The lid of a vacuum gauge's housing carries its cable plug, display and lamp. Heights go down from its top face, x and y from the housing's axis. The shells are 67 mm wide and bowed front and back: without their fins, 40 mm deep at the sides and 49 mm in the middle. They end 8.5 mm down at the axis, sloping 6 degrees, lower toward -x, and take 2.9 mm tapping screws at ±27.5, ±12.

A 15-pin D-sub plug sits at 0, -6.5. Its 39.1 x 12.5 mm flange faces up 5 mm down, its mouth stands 5.9 mm above that, and two 4-40 posts 33.3 mm apart clamp it to the lid. Its board's upper face is 11 mm down and takes 2.2 mm tapping screws at ±14.5, 8. The display is at 0, 11, under a 20 x 14 x 0.5 mm pane glued into the lid, and the 3 mm lamp at -18.5, 12. No screws may show, apart from the posts; a 0.25 mm label covers the top. People lean on it with 150 N. 2,000 a year.

So many seats at different heights, in one visible piece, call for a moulding: PC-ABS, 2 mm walls, 1 degree of draft, in a two-part mould.

The plug's flange is 5 mm down, so its mouth ends only 0.9 mm above the top. A cable's hood may stand forward of its connector's flange, so the lid is sunk round it. The well is 43.5 x 17 mm and 3.5 mm deep, with a 1.5 mm floor that the posts clamp against the flange.

The four lid screws sit in 6 mm wells inside 8.6 mm bosses, with 2 mm of plastic under each head. Even on the shallow side the heads stay below the label, which lies in a 0.25 mm recess and hides them. Two 4.6 mm pillars, 9 mm long, reach down to the board.

The floor under the plug is the weak place: an estimated 32 MPa of 33 allowed when somebody leans on the lid. A sideways pull on the cable's hood reaches the limit at about 75 N.

The model, in CadQuery:

```python
"""Top cap."""

from math import radians, sqrt, tan
import cadquery as cq

TOP_Z = 153
WIDTH = 67
WALL = 2
CAP_BOW = (19.3, 24)
TOP_H = 8.5
TOP_SLOPE = 6
PORT_X = 27.5
PORT_Y = 12
DRAFT, CAP_CORNER = 1, 0.5
FOIL_INSET, FOIL_T, FOIL_PLAY = 2.3, 0.25, 0.2
WELL, WELL_DEEP, PLUG_Y = (43.5, 17), 3.5, -6.5
WINDOW = (17, 11)
WINDOW_Y = 11
LAMP_AT = (-18.5, 12)
LAMP_HOLE = 3.3
INNER_R, WELL_FLOOR, WELL_WALL, PANE, PANE_T = 0.5, 1.5, 1.8, (20, 14), 0.5
BOSS_D = 8.6
SCREW_WELL_D = 6
SCREW_HOLE_D = 3.4
POST_HOLE_D = 3.2
PILLARS, PILLAR_D, PILLAR_HOLE = [(-14.5, 8), (14.5, 8)], 4.6, 1.8
PLUG_MOUTH = (25.25, 8.35)
PLUG_BASE = 6
POST_X = 16.65
PLUG_Z = TOP_Z - WELL_DEEP - WELL_FLOOR
DISPLAY_TOP = PLUG_Z - PLUG_BASE
SIDES = (-1, 1)
PORTS = [(i * PORT_X, j * PORT_Y) for i in SIDES for j in SIDES]
CAP_SEATS = [(x, y, WALL - TOP_H + x * tan(radians(TOP_SLOPE))) for x, y in PORTS]  # under the heads of the top cap's screws


def barrel(bow, inset=0, corner=0):
    """The housing's outline: flat sides, bowed front and back."""
    x, side, middle = WIDTH / 2, *bow
    if inset:
        radius = (x**2 + (middle - side) ** 2) / (2 * (middle - side))
        x -= inset
        side = middle - radius + sqrt((radius - inset) ** 2 - x**2)
        middle -= inset
    outline = (
        cq.Workplane("XY")
        .moveTo(x, -side)
        .lineTo(x, side)
        .threePointArc((0, middle), (-x, side))
        .lineTo(-x, -side)
        .threePointArc((0, -middle), (x, -side))
        .close()
    )
    sketch = cq.Sketch().face(outline.val())
    if corner:
        sketch = sketch.vertices().fillet(corner).reset()
    return sketch


def cap_rim(height, slope):
    """The slanted plane on which a cap meets the shells; the cap's closed face is z = 0."""
    return cq.Plane(origin=(0, 0, -height), xDir=(1, 0, tan(radians(slope))), normal=(-tan(radians(slope)), 0, 1))


def cap(height, slope, wall, bosses):
    """A wedge-shaped tray, open toward -z."""
    deep = height + WIDTH / 2 * tan(radians(slope)) + 0.5
    base = (0, 0, -deep)
    room = (
        barrel(CAP_BOW, wall)
        .push(bosses)
        .circle(BOSS_D / 2, mode="s")
        .clean()
        .reset()
        .vertices()
        .fillet(2 * INNER_R)
        .reset()
    )
    return (
        cq.Workplane("XY", origin=base)
        .placeSketch(barrel(CAP_BOW, corner=CAP_CORNER))
        .extrude(deep, taper=DRAFT)
        .cut(cq.Workplane("XY", origin=base).placeSketch(room).extrude(deep - wall, taper=DRAFT))
        .edges(">>Z[-2]")
        .fillet(INNER_R)
        .cut(cq.Workplane(cap_rim(height, slope)).rect(2 * WIDTH, 2 * WIDTH).extrude(-WIDTH))
    )


def plug_outline(grow):
    """The D of the plug's mouth, wide side toward -y, grown all round."""
    width = PLUG_MOUTH[0] + 1 + 2 * grow / tan(radians(80 / 2))
    return cq.Sketch().trapezoid(width, PLUG_MOUTH[1] + 2 * grow, 80).vertices().fillet(2.6 + grow).reset()


def rounded(width, height, radius):
    """A rectangle with round corners."""
    return cq.Sketch().rect(width, height).vertices().fillet(radius).reset()


def facing_down(z):
    """A workplane at the plug, looking toward -z."""
    return cq.Workplane(cq.Plane(origin=(0, PLUG_Y, z), xDir=(1, 0, 0), normal=(0, 0, -1)))


under, pillar = WELL_DEEP + WELL_FLOOR, TOP_Z - DISPLAY_TOP - WALL
top = cap(TOP_H, TOP_SLOPE, WALL, PORTS)

for port in CAP_SEATS:  # sunk under the foil
    top = top.cut(
        cq.Solid.makeCone(
            SCREW_WELL_D / 2, SCREW_WELL_D / 2 + 2 * TOP_H * tan(radians(DRAFT)), 2 * TOP_H, cq.Vector(*port)
        )
    )
top = top.cut(cq.Workplane("XY").pushPoints(PORTS).circle(SCREW_HOLE_D / 2).extrude(-2 * TOP_H))

# well for the plug
top = top.union(
    facing_down(-WALL)
    .placeSketch(rounded(WELL[0] + 2 * WELL_WALL, WELL[1] + 2 * WELL_WALL, WALL))
    .extrude(under - WALL, taper=DRAFT)
)
top = top.cut(facing_down(0).placeSketch(rounded(*WELL, CAP_CORNER)).extrude(WELL_DEEP, taper=DRAFT))
top = top.cut(cq.Workplane("XY", origin=(0, PLUG_Y, 0)).placeSketch(plug_outline(0.7)).extrude(-under))
top = top.cut(
    cq.Workplane("XY", origin=(0, PLUG_Y, 0))
    .pushPoints([(-POST_X, 0), (POST_X, 0)])
    .circle(POST_HOLE_D / 2)
    .extrude(-under)
)

top = top.cut(cq.Workplane("XY").placeSketch(barrel(CAP_BOW, FOIL_INSET, CAP_CORNER)).extrude(-FOIL_T))

top = top.cut(
    cq.Workplane("XY", origin=(0, WINDOW_Y, 0))
    .rect(PANE[0] + 2 * FOIL_PLAY, PANE[1] + 2 * FOIL_PLAY)
    .extrude(-(FOIL_T + PANE_T))
)
top = top.cut(cq.Workplane("XY", origin=(0, WINDOW_Y, 0)).rect(*WINDOW).extrude(-WALL))
top = top.cut(cq.Workplane("XY").moveTo(*LAMP_AT).circle(LAMP_HOLE / 2).extrude(-WALL))

for x, y in PILLARS:  # they carry the display board
    foot = cq.Vector(x, y, -WALL - pillar)
    top = top.union(
        cq.Workplane(obj=cq.Solid.makeCone(PILLAR_D / 2, PILLAR_D / 2 + pillar * tan(radians(DRAFT)), pillar, foot))
    )
    top = top.cut(
        cq.Solid.makeCone(PILLAR_HOLE / 2, PILLAR_HOLE / 2 - pillar * tan(radians(DRAFT / 2)), pillar - 1, foot)
    )

result = top
```
